A greased gear ring and its pinion stand on a 16 mm plate under a turning deck, at a height where hands can reach. Keep fingers out and grease in.

Datum: the ring's axis, with z = 0 at the plate's underside and angles counted from the vehicle's right. The pinion's axis is 134 mm away, at 114°. The plate's edge is an arc of radius 117.5 about the ring and one of 46 about the pinion, joined by tangents. Tooth tips reach radius 114 and 24. The deck turns with its underside at z = 60.

The edge has five M4 threads at z = 7.5: on the arc at 180°, 260° and 340°, and two on the straight side facing 56°, 14 mm either side of its middle. Everything sinks through an opening that reaches 133 mm to each side of the ring's axis. The guard must go on after the gears are fitted. 300 a year.

The plate's edge is already the right shape, so the guard is a band wrapped round it: 1.5 mm DC01 sheet, laser-cut flat and rolled to the two arcs. It stands 57 mm high from the plate's underside, which covers the teeth and leaves 3 mm below the turning deck.

It follows the edge with 0.3 mm of play. The inside is then 3.8 mm clear of the ring's tooth tips, and the outside is at radius 119.3, well inside the opening.

A closed band would need a weld and a tight tolerance on its length of over 800 mm. I leave a 2 mm seam open instead, in the middle of a straight side, where the sheet has no curve to spring out of. A screw 14 mm to each side holds the two ends down, and three more hold the large arc. All five holes are 4.5 mm, to let the band settle. It drops on from above over the finished gears.

CAD program (FreeCAD, mm):

```python
"""Gear guard."""

import math
import FreeCAD as App
import Part
from FreeCAD import Vector

SKIN = 1.5
PLATE_T = 15
FRAME_R = 117.5
FRAME_NOSE = 46
GUARD_H = 57
MODULE = 2
RING_TEETH = 112
PINION_TEETH = 22
PINION_ANGLE = 114
CENTRES = MODULE * (RING_TEETH + PINION_TEETH) / 2
CLEAR = {3: 3.4, 4: 4.5, 5: 5.5, 6: 6.6, 8: 9, 10: 11}
X = Vector(1, 0, 0)
Z = Vector(0, 0, 1)
BOTH = (1, -1)


def polar(r, angle):
    return (r * math.cos(math.radians(angle)), r * math.sin(math.radians(angle)))


def lever(length, big, small):
    """Two round ends joined by their tangents, along +x."""
    a = math.degrees(math.acos((big - small) / length))
    (x0, y0), (x1, y1) = polar(big, a), polar(small, a)
    big_top, big_low = Vector(x0, y0, 0), Vector(x0, -y0, 0)
    small_top, small_low = Vector(length + x1, y1, 0), Vector(length + x1, -y1, 0)
    outline = [
        Part.Arc(big_top, Vector(-big, 0, 0), big_low),
        Part.LineSegment(big_low, small_low),
        Part.Arc(small_low, Vector(length + small, 0, 0), small_top),
        Part.LineSegment(small_top, big_top),
    ]
    return Part.Face(Part.Wire([c.toShape() for c in outline]))


GUARD_PLAY = 0.3
GUARD_SLOPE = math.degrees(math.acos((FRAME_R - FRAME_NOSE) / CENTRES))
GUARD_RUN = math.sqrt(CENTRES**2 - (FRAME_R - FRAME_NOSE) ** 2)
# angle about Z, and offset along the wall
GUARD_SEAM = (PINION_ANGLE - GUARD_SLOPE, GUARD_RUN / 2)
GUARD_SCREWS = [(GUARD_SEAM[0], GUARD_SEAM[1] + s * 14) for s in BOTH] + [(a, 0) for a in (180, 260, 340)]

outer = lever(CENTRES, FRAME_R + GUARD_PLAY + SKIN, FRAME_NOSE + GUARD_PLAY + SKIN).extrude(Z * GUARD_H)
inner = lever(CENTRES, FRAME_R + GUARD_PLAY, FRAME_NOSE + GUARD_PLAY).extrude(Z * GUARD_H)
guard = outer.cut(inner).rotated(Vector(), Z, PINION_ANGLE)

angle, y = GUARD_SEAM
slit = Part.makeBox(4 * SKIN, 2, 2 * GUARD_H, Vector(FRAME_R - 2 * SKIN, y - 1, PLATE_T / 2 - GUARD_H))
cutters = [slit.rotated(Vector(), Z, angle)]
for angle, y in GUARD_SCREWS:
    hole = Part.makeCylinder(CLEAR[4] / 2, 4 * SKIN, Vector(FRAME_R - 2 * SKIN, y, PLATE_T / 2), X)
    cutters.append(hole.rotated(Vector(), Z, angle))
guard = guard.cut(cutters)

result = guard
Part.show(result)
```
